- Closes the gear case on each wheel arm of a small floor robot and supports the outer ends of its shafts. One design should fit both sides; 300,000 a year.
- Datum: the case's rim plane, outward positive; distances run along the shaft line from the motor axis.
- Motor at 0: its 2 mm shaft ends at -0.5, its pinion at -1.15.
- Fixed pins: 2 mm at 15.0 and 2.5 mm at 33.9, both ending at +4.5.
- Acetal wheel gear at 53.5: 4.2 mm hollow, open at +3.2, turning at 83 rpm. Its support takes 12 N from the wheel's overhang and up to 24 N from the teeth.
- All gears but the motor's pinion reach +3.2.
- Case rim: radius 14.4 at 0, 18.0 at 33.9, 18.2 at 53.5. Screw bosses with 1.75 holes stand at -8.3 on the line, and at 43.7, 17.7 to each side.
- Room outward: 6 mm. Grease inside, dust outside.

The shafts and screws are symmetric about the shaft line, so the cover is too, and one mould serves left and right. It is injection moulded in PA6, because one feature is a bearing: a 4 mm peg that enters the turning acetal gear by 3.8 mm. Greased nylon against acetal suits that slow contact.

The cover is 5 mm deep with a 1.6 mm wall. Its inner face lies at +3.4, leaving 0.2 mm over the gears. Sockets of 2.1 and 2.6 mm take the last 1.1 mm of the fixed pins, so the pins are held at both ends. Chamfered mouths guide them in. Both sockets run right through the wall at their full 2.1 and 2.6 mm. These are stock pins, 12 and 16 mm long give or take 0.5 mm, and they stand on the bottoms of their bores, so in sockets that ended only 0.05 mm beyond the pins, a long one would hold the cover up to 0.45 mm off the rim and let dust in. In the open sockets the longest pin ends flush with the outside. The gap round each pin is 0.05 mm, and grease fills it.

A ring round the motor shaft stops 0.2 mm short of the pinion and keeps it from creeping off. The screw heads sink into wells with 1.6 mm of plastic under them, so nothing projects outward.

The model, in OpenSCAD:

```openscad
/*
Arm cover. Left and right share it: it is symmetric about the arm.

Drawn where it sits on the robot's left: x points outward and the case's rim plane is at x = 144.5. The motor axis is at
y = -46.5, z = 44.7, and from there the shaft line runs toward +y, falling by 11 degrees.
*/

$fn = 96;
eps = 0.01;

DRAFT = 0.5;
LEAD_IN = 0.4;
SIDES = [1, -1];  // the two sides of the shaft line
SMALL_CLEAR = 2.5;
SEAT = 1.6;  // plastic under a sunk screw head
AXLE_Y = 6;
WHEEL_R = 34.5;
STAGES = [[0.5, 12, 48], [0.6, 13, 50], [0.7, 12, 44]];  // module, pinion, wheel
ARM_TILT = 11;
ARM_SEAM = 144.5;
ARM_OUT = 149.5;
ARM_WALL = 1.6;
SLEEVE_R = 14;
FIRST_X = 140.6;

function polar(radius, degrees, about = [0, 0]) = about + radius * [cos(degrees), sin(degrees)];

function centres(stage) = stage[0] * (stage[1] + stage[2]) / 2;

ARM_L = centres(STAGES[0]) + centres(STAGES[1]) + centres(STAGES[2]);
AXLE = [AXLE_Y, WHEEL_R];
PIVOT = polar(ARM_L, 180 - ARM_TILT, AXLE);
FIRST_AT = polar(centres(STAGES[0]), -ARM_TILT, PIVOT);
SECOND_AT = polar(centres(STAGES[1]), -ARM_TILT, FIRST_AT);
SIDE_SCREWS = [for (s = SIDES) polar(20.2, 180 - ARM_TILT + 61 * s, AXLE)];
ARM_SCREWS = concat([polar(8.3, 180 - ARM_TILT, PIVOT)], SIDE_SCREWS);

under = ARM_OUT - ARM_WALL;

// Round prisms from start to end, narrowing by their draft; blend rounds the far edge, over lengthens the near end.
module discs(diameter, places, start, end, taper = DRAFT, blend = 0, over = 0) {
    r = diameter / 2;
    way = sign(end - start);
    middle = r - (abs(end - start) - blend) * tan(taper) - blend / cos(taper);
    angles = blend > 0 ? [for (i = [0:16]) taper + (90 - taper) * i / 16] : [taper];
    for (p = places)
        translate(p)
            rotate_extrude()
                polygon(concat(
                    [[0, start - way * over], [r + over * tan(taper), start - way * over]],
                    [for (a = angles) [middle + blend * cos(a), end - way * blend * (1 - sin(a))]],
                    [[0, end]]
                ));
}

// Chamfers the mouth of a round seat that runs outward.
module lead_in(diameter, at, mouth, size = LEAD_IN) {
    discs(diameter + 2 * size, [at], mouth, mouth + size + 0.1, taper = 45, over = eps);
}

module arm_body(end, by = 0, blend = 0, over = 0) {
    hull()
        for (c = [[PIVOT, SLEEVE_R + 0.4], [SECOND_AT, 18], [AXLE, 18.2]])
            discs(2 * (c[1] + by), [c[0]], ARM_SEAM, end, blend = blend, over = over);
}

module arm_shell() {
    difference() {
        union() {
            arm_body(ARM_OUT, blend = 1.7);
            discs(8.4, SIDE_SCREWS, ARM_SEAM, ARM_OUT, blend = 1.7);
        }
        arm_body(under, by = -ARM_WALL, over = eps);
    }
}

// Drawn in y-z and raised along x.
rotate([90, 0, 90]) {
    difference() {
        union() {
            arm_shell();
            discs(7.2, ARM_SCREWS, under + 0.5, ARM_SEAM);
        }
        discs(4.6, ARM_SCREWS, ARM_OUT, ARM_SEAM + SEAT, over = eps);
        discs(SMALL_CLEAR, ARM_SCREWS, ARM_SEAM - eps, ARM_SEAM + SEAT + eps, taper = 0);

        // right through, as the pins' lengths vary by 0.5
        discs(2.1, [FIRST_AT], under - eps, ARM_OUT + eps, taper = 0);
        discs(2.6, [SECOND_AT], under - eps, ARM_OUT + eps, taper = 0);
        lead_in(2.1, FIRST_AT, under, 0.3);
        lead_in(2.6, SECOND_AT, under, 0.3);
    }

    discs(4, [AXLE], under, under - 4, blend = LEAD_IN, over = eps);

    // keeps the pinion on its shaft
    difference() {
        discs(5.2, [PIVOT], under, FIRST_X + 2.95, over = eps);
        discs(2.6, [PIVOT], under, FIRST_X + 2.95 - eps, taper = -DRAFT, over = 2 * eps);
    }
}
```
